Background: a small flat coil sends power at 125 kHz across a gap of about 3.7 mm to a receiver above it. The core sits under and inside this coil and directs its field upwards.

Requirements, from the core's underside, z = 0, on the coil's axis:
- Coil: a ring of 9.8 mm bore, 18 mm outside diameter and 2.5 mm height, lying from z = 1.5 to 4 mm.
- Its two leads run down at x = 6 and 8 mm, each 1 mm across, with splices that need some room.
- Cup: 25.6 mm bore at its floor. A key 2.6 mm wide and 1.2 mm high stands on the floor along +x, from x = 10.5 mm outwards, and sets the core's angle.
- Core and coil are bonded in, then covered with resin; nothing may stand above z = 4 mm.
- Coil current about 0.5 A.
- Yearly need: 2,000.

MnZn ferrite has low losses at 125 kHz and is pressed to shape, then fired. The form is a hat: a disc 24 mm across and 1.5 mm thick, with a 9 mm pole up to the coil's top at z = 4. The disc reaches 3 mm beyond the coil all round and keeps the field from spreading below it.

Fired parts scatter by about 1%. On the pole that is 0.09 mm, well inside the 0.4 mm gap to the coil's bore. On the disc it is 0.24 mm, against 1.6 mm of diametral room in the cup.

One 3 mm slot runs from the pole to the disc's edge. It passes both leads and their splices, and fits over the key with 0.2 mm at each side. Disc, slot and pole are all straight along the axis, so the press needs no side movement.

The model, in build123d:

```python
"""Ferrite core."""

from build123d import *

CORE_D = 24
CORE_T = 1.5
POLE_D = 9
COIL_H = 2.5
LEAD_SLOT = 3
UP = (Align.CENTER, Align.CENTER, Align.MIN)

with BuildPart() as core:
    Cylinder(CORE_D / 2, CORE_T, align=UP)
    Box(CORE_D, LEAD_SLOT, 2 * CORE_T, align=(Align.MIN, Align.CENTER, Align.CENTER), mode=Mode.SUBTRACT)  # for the wire's ends and their splices
    Cylinder(POLE_D / 2, CORE_T + COIL_H, align=UP)

result = core.part
```
